- Common base that keeps a press column, a nest and two side units of an inspection station in line. 12 a year, indoors.
- Datum: centre, mm. Room: the 700 square cart.
- Below: standoffs with M8 threads at (±280,±280).
- Nest, a plastic block that swells up to 1 mm at its screws: M8 from below at x -225 and 40, y -132 and 32; 8 mm pins at (-92,-50), (40,-50).
- Column foot: M10 screws at x 218 and 332, y -77 and 37; 8 mm pins at (275,-82), (275,42), placed after the column is set. It pulls 2 kN on a screw.
- Probe foot: M5 at x -143 and -93, y 232 and 257; 6 mm pins at (-131,257), (-105,257).
- Stamp foot: M5 at (-121,151), (-121,187); 6 mm pins at (-141,169), (-113,169).
- Button boxes: M4 at (-336,-212), (-288,-336), (-336,291), (-288,335).
- Lines: 40 mm at (275,-20); 11 mm at (-288,-218), (-288,297); 22 mm at (-2,-172), (-160,-172), (-288,-10), (-126,120), (-126,289).

Every unit that must line up is placed from this plate, so its threads and fixed pin holes are machined in one set-up on a mill. 6061 at 15 mm weighs 700 x 700 x 15 x 2.7 = 19.8 kg and gives the M10 screws 15 mm of thread, one and a half diameters, for their 2 kN.

The pin holes are 0.02 mm under size, so the pins press in here and the units lift off them. Those for the column are drilled and reamed together with its foot once it has been set, as it may stand up to 3 mm off its nominal place. The foot's holes alone are then opened with an 8 mm reamer, so that it lifts off too.

The nest's screws pass through 10 mm holes with 15 mm seats on the underside. That gives an M8 screw 1 mm each way, and the swelling block is not forced. Standoff screws sink 8.5 mm from above, out of the operator's way. The M10 and M5 threads go right through, so chips fall out; the M4 ones are blind.

The model, in CadQuery:

```python
"""Tooling plate."""

import math
import cadquery as cq

CORNERS = [(-1, -1), (1, -1), (1, 1), (-1, 1)]
PITCH = {3: 0.5, 4: 0.7, 5: 0.8, 6: 1, 8: 1.25, 10: 1.5, 16: 1.5}
TAP_DRILL = {3: 2.5, 4: 3.3, 5: 4.2, 6: 5, 8: 6.8, 10: 8.5, 16: 14.5}
CLEARANCE = {3: 3.4, 4: 4.5, 5: 5.5, 6: 6.6, 8: 9, 10: 11}
COUNTERBORE = {5: (9.5, 5.3), 6: (11, 8), 8: (14, 8.5)}
DRILL_POINT = 118
LEAD_IN = 0.5
DOWEL_PRESS = 0.02
BIG_DOWEL, SMALL_DOWEL = (8, 24), (6, 20)  # ISO 2338
CART = 700
TABLE_T, PLATE_CORNER = 15, 4
STANDOFF_AT = 280
HEAD_Y = -20
COLUMN_X = 275
FOOT_BOLTS = 114
FOOT_DOWELS_AT = 62
HOSE_WAY = 40
SENSOR_SLOT_Y = -10
NEST_SCREWS, NEST_DOWELS = [(x, y) for x in (-225, 40) for y in (-132, 32)], [(-92, -50), (40, -50)]
NEST_SCREW_HOLE = 10
NEST_SCREW_SEAT = 15
POST_X = -118
POST_Y = 218
POST_FOOT_SCREWS = [(x, y) for x in (-25, 25) for y in (14, 39)]
POST_FOOT_DOWELS = [(-13, 39), (13, 39)]
GUSSET_T = 10
STAMP_X = -173.5
TWIN_T = 17
UPRIGHT_Y = 169
UPRIGHT_T = 10
UPRIGHT_X = STAMP_X + TWIN_T / 2
STAMP_FOOT_SCREWS = [(34, -18), (34, 18)]
STAMP_FOOT_DOWELS = [(14, 0), (42, 0)]
BOX_X = -312
# y, cable hole, pillars
LONG_BOX = (-274, (24, 56), [(-24, 62), (24, -62)])
SHORT_BOX = (313, (24, -16), [(-24, -22), (24, 22)])
BOX_CABLE_HOLE = 11
LINE_X = POST_X - GUSSET_T / 2 - 3
LINE_HOLE = 22
BUTTON_WAYS = [(BOX_X + hole[0], y + hole[1]) for y, hole, _ in (LONG_BOX, SHORT_BOX)]
SENSOR_WAYS = [(-2, -172), (-160, -172), (-288, SENSOR_SLOT_Y)]
STAMP_LINES, PROBE_LINES = 120, 289
LINE_WAYS = [*SENSOR_WAYS, (LINE_X, STAMP_LINES), (LINE_X, PROBE_LINES)]
PILLAR_THREAD = 9


def spots(place, points):
    return [(place[0] + x, place[1] + y) for x, y in points]


def point_length(d):
    return d / 2 / math.tan(math.radians(DRILL_POINT / 2))


def tapped(m, length):
    """A blind tapped hole, down from the top of the plate."""
    r, depth = TAP_DRILL[m] / 2, length + math.ceil(2.5 * PITCH[m])
    return (
        cq.Workplane("XZ", origin=(0, 0, TABLE_T))
        .polyline([(0, 0), (m / 2, 0), (m / 2, -length), (r, -length), (r, -depth), (0, -depth - point_length(2 * r))])
        .close()
        .revolve()
        .val()
    )


FOOT_AT = (COLUMN_X, HEAD_Y)
POST_FOOT_AT = (POST_X, POST_Y)
STAMP_FOOT_AT = (UPRIGHT_X + UPRIGHT_T, UPRIGHT_Y)
FOOT_SCREWS = [(i * FOOT_BOLTS / 2, j * FOOT_BOLTS / 2) for i, j in CORNERS]
FOOT_DOWELS = [(0, -FOOT_DOWELS_AT), (0, FOOT_DOWELS_AT)]
BIG_DOWELS = [*NEST_DOWELS, *spots(FOOT_AT, FOOT_DOWELS)]
SMALL_DOWELS = [*spots(POST_FOOT_AT, POST_FOOT_DOWELS), *spots(STAMP_FOOT_AT, STAMP_FOOT_DOWELS)]
STANDOFFS = [(i * STANDOFF_AT, j * STANDOFF_AT) for i, j in CORNERS]
PILLARS = [p for y, _, pillars in (LONG_BOX, SHORT_BOX) for p in spots((BOX_X, y), pillars)]

plate = (
    cq.Workplane("XY")
    .box(CART, CART, TABLE_T, centered=(True, True, False))
    .edges("|Z")
    .chamfer(PLATE_CORNER)
)

# H7 dowel holes with a lead-in at both ends
plate = (
    plate.faces(">Z").workplane()
    .pushPoints(BIG_DOWELS).hole(BIG_DOWEL[0] - DOWEL_PRESS)
    .pushPoints(SMALL_DOWELS).hole(SMALL_DOWEL[0] - DOWEL_PRESS)
    .edges("%CIRCLE")
    .chamfer(LEAD_IN)
)

# standoff screws, ways for hose and cables, tapped through holes for the feet
plate = (
    plate.faces(">Z").workplane(origin=(0, 0, TABLE_T))
    .pushPoints(STANDOFFS).cboreHole(CLEARANCE[8], *COUNTERBORE[8])
    .pushPoints([FOOT_AT]).hole(HOSE_WAY)
    .pushPoints(BUTTON_WAYS).hole(BOX_CABLE_HOLE)
    .pushPoints(LINE_WAYS).hole(LINE_HOLE)
    .pushPoints(spots(FOOT_AT, FOOT_SCREWS)).hole(10)
    .pushPoints(spots(POST_FOOT_AT, POST_FOOT_SCREWS) + spots(STAMP_FOOT_AT, STAMP_FOOT_SCREWS)).hole(5)
    .pushPoints(NEST_SCREWS).hole(NEST_SCREW_HOLE)
)

# nest screws are seated from below
nest_seats = cq.Workplane("XY").pushPoints(NEST_SCREWS).circle(NEST_SCREW_SEAT / 2).extrude(COUNTERBORE[8][1])

# button box pillars
pillar_tap = tapped(4, PILLAR_THREAD)
pillar_holes = cq.Workplane("XY").pushPoints(PILLARS).eachpoint(lambda at: pillar_tap.moved(at))

result = plate.cut(nest_seats).cut(pillar_holes)
```
